- Small lid on top of a robot's forearm that carries the two air outlets for the tool.
- Datum: centre of the opening below, y along its length.
- Opening: 22 × 42 mm in a cast pad of 46 × 66 mm that isn't machined. A soft foam gasket evens it out.
- Pad threads: four M4 at (±16, ±26).
- Fittings: two swivelling elbows for 6 mm tube, M14 × 1, with 17 mm hexagons. Their shanks reach 18 mm down through the opening. A spanner must get at each of them.
- Hoses tug at the elbows as the robot moves.
- Dust and wet wiping.
- 300 a year.

The pad is rough, so the fittings' threads go into a separate flat plate, laser cut from mild steel, tapped and painted.

The plate is 44 × 64 mm, 1 mm inside the pad all round. At 4.76 mm thick it gives the M14 × 1 fittings nearly five turns of thread, so no nut is needed inside the arm, and it stays flat on the foam between its screws.

The outlets sit at y = ±12. Their shanks then reach to y = ±19 and clear the opening's ends at ±21 mm. Between the two hexagons at least 4 mm stays free, even corner to corner, so the tips of a spanner's jaws pass. The fittings can also be screwed in first and the plate lowered on as a unit. The four M4 screws stand outside the opening, near the corners.

The part in CadQuery (millimetres):

```python
"""Air plate."""

import cadquery as cq

CLEARANCE = {3: 3.4, 4: 4.5, 5: 5.5, 6: 6.6, 8: 9, 10: 11, 12: 13.5, 16: 17.5}

PANEL_T = 4.76
AIR_M = (14, 1)
AIR_PLATE = (44, 64)
AIR_OUTLETS = [(0, -12), (0, 12)]
AIR_PLATE_SCREWS = [(x, y) for x in (-16, 16) for y in (-26, 26)]

result = (
    cq.Workplane("XY")
    .rect(*AIR_PLATE)
    .extrude(PANEL_T)
    .edges("|Z")
    .fillet(5)
    .faces(">Z")
    .workplane(origin=(0, 0, PANEL_T))
    .pushPoints(AIR_PLATE_SCREWS)
    .hole(CLEARANCE[4])
    .faces(">Z")
    .workplane(origin=(0, 0, PANEL_T))
    .pushPoints(AIR_OUTLETS)
    .hole(AIR_M[0])
)
```
